A motor-driven drawer runs on two rods. Needed: the upright that links the drawer's 8 mm floor to the nut of its lead screw.

Heights are from the floor's top face; widths are from the screw's axis toward the other rod.
- Screw axis: height 50. The brass nut has a 10.2 mm body and a 22 mm flange, with two M3 screws 16 apart on a level line.
- A bearing block 42 wide and 28 high stands on the floor directly below the screw. Another begins at width 203. The upright shares their position along the travel and must clear both.
- A cable clip with an M3 stud 5 long sits on top at width 190, height 43.
- Fixed optics pass over the drawer at height 75.

A stalled motor pushes or pulls the nut with 170 N. Yearly need: 600.

The nut sits above a bearing block, so the upright cannot stand directly beneath it. It stands on the floor between the two blocks and reaches sideways over the first. The arm's underside is at height 31, and the foot ends at width 200; both clear the blocks by 3 mm.

An 8 mm aluminium plate is laser-cut to this outline. Its lower edge is then milled square, because that edge sets the nut's alignment. Holes are drilled and tapped in a jig, and the part is anodised black.

At the arm's root the section is about 27 x 8 mm. There 170 N at 24 mm gives 4080 / 291 = 14 MPa in bending. The foot sees 170 x 50 = 8.5 N m. With 4 mm from screw to edge that is 2125 N, shared by three M4 screws from below. The nut's body passes through a 10.5 mm hole. The top stays at 43 mm for the clip and rises to 66 only round the nut.

The part in CadQuery (millimetres):

```python
"""Drawer back, in the machine's coordinates: x runs along the travel, the floor's top is at z = 172 and the screw's axis at y = -162; widths count toward +y."""

import cadquery as cq

PLATE = 8
DRAWER_Z, DRAWER_SCREW = 164, (-162, 222)
DRAWER_TOP, DRAWER_EDGES, BACK_X, BACK_TOP, LOOP_Y = DRAWER_Z + PLATE, (-138, 41), 170, 215, 28
PITCH = {3: 0.5, 4: 0.7}


def blind_tap(body, d, length, places):
    """A thread 2 deeper than the screw, on a core hole 2 deeper again."""
    thread = places.circle(d / 2).extrude(-length - 2, combine=False)
    core = places.circle((d - PITCH[d]) / 2).extrude(-length - 4, combine=False)
    return body.cut(thread).cut(core)


y, z = DRAWER_SCREW
back = (
    cq.Workplane("YZ", origin=(BACK_X, 0, 0))
    .polyline([
        (DRAWER_EDGES[0], DRAWER_TOP), (38, DRAWER_TOP), (38, BACK_TOP), (y + 40, BACK_TOP),
        (y + 16, z + 16), (y - 16, z + 16), (y - 16, z - 19), (DRAWER_EDGES[0], z - 19),
    ])
    .close()
    .pushPoints([(y, z)]).circle(10.5 / 2)
    .pushPoints([(y - 8, z), (y + 8, z)]).circle(3 / 2)  # Drawer nut screw
    .extrude(PLATE)
)

# Back screw
under = cq.Plane(origin=(BACK_X + PLATE / 2, 0, DRAWER_Z), xDir=(0, 1, 0), normal=(0, 0, -1))
back = blind_tap(back, 4, 16, cq.Workplane(under).pushPoints([(-128, 0), (-80, 0), (20, 0)]))

# Cable clip's stud
clip = cq.Workplane("XY", origin=(BACK_X + PLATE / 2, LOOP_Y, BACK_TOP))
back = blind_tap(back, 3, 5, clip)

result = back
```
